A finger joint of a soft robot hand bends when this airtight liner fills and lengthens. A woven sheath, 0.25 mm thick, lies over it and takes the pressure. A 0.3 mm cord can gather the sheath wherever the liner draws in.

What it has to fit and do:
- lie between two end walls 30 mm apart, on an axis 10.2 mm above the hinge
- clear the bone 7.6 mm below that axis, sheath included
- bend with the joint from 0 to 90° and still push at the end
- give at least 0.25 N m at 4 bar with the finger straight, and hold 6 bar in its sheath
- seal on a fitting at each end, 7 mm across, with a 7.4 mm bead centred 3.2 mm from the wall, under a thread binding

Twelve a year, plus spares.

Ninety degrees at 10.2 mm ask for 16 mm of extra length. The sheath can't stretch, so the length has to be folded in. I use eleven folds at 2.3 mm pitch. Each opens to 3.75 mm, where a half circle takes 5.9 mm of wall, and 7.5 mm is there, so the fold still pushes.

The liner is 14.1 mm over the crests and 7.9 mm in the valleys. With the sheath on, that makes 14.6 mm, 0.3 mm clear of the bone, and the valleys keep 0.4 mm for the cord. The mean diameter of 10.75 mm gives 91 mm² x 0.4 N/mm² = 36 N, or 0.37 N m.

Silicone with a 0.5 mm wall is pressed round a mandrel. To come off, its 6.9 mm end must stretch over 13.1 mm, which is 90%. The plain cuffs, 6.9 mm inside, sit slightly stretched on the 7 mm fittings.

The model, in build123d:

```python
"""Base bladder."""

from collections import namedtuple
from build123d import *

Folds = namedtuple("Folds", "length count pitch crest valley gap arm eye ties band limit pinned", defaults=(None,) * 6)
BASE = Folds(30, 11, 2.3, 14.6, 8.4, 0.4, 10.2, 2.6, (-1.5, 1.5), (1.5, 0.8), 90, False)
BLADDER_T = 0.5
SHEATH_T = 0.25
THREAD_D = 0.3


def fold_section(f, layer, past=0):
    """Half section of all that lies inside a drive's wall, up to that far out from the bladder's inner face."""
    under = BLADDER_T + SHEATH_T - layer
    hollow, ridge = f.gap / 2 + under, (f.pitch - f.gap) / 2 - under  # radii of the bends
    end, low, high = f.length / 2 - THREAD_D + past, f.valley / 2 - under, f.crest / 2 - under
    with BuildSketch() as sketch:
        with BuildLine():
            edge = Polyline((end, low), (end, 0), (-end, 0), (-end, low), (-f.count * f.pitch / 2, low))
            edge = JernArc(edge @ 1, (1, 0), hollow, 90)
            for k in range(f.count):
                edge = Line(edge @ 1, ((edge @ 1).X, high - ridge))
                edge = JernArc(edge @ 1, (0, 1), ridge, -180)
                edge = Line(edge @ 1, ((edge @ 1).X, low + hollow))
                edge = JernArc(edge @ 1, (0, -1), hollow, 180 if k < f.count - 1 else 90)
            Line(edge @ 1, (end, low))
        make_face()
    return sketch.sketch


def folded_hose(f, inner, outer):
    with BuildPart() as hose:
        revolve(fold_section(f, outer) - fold_section(f, inner, 1), Axis.X)
    return hose.part


f = BASE

result = folded_hose(f, 0, BLADDER_T)
```
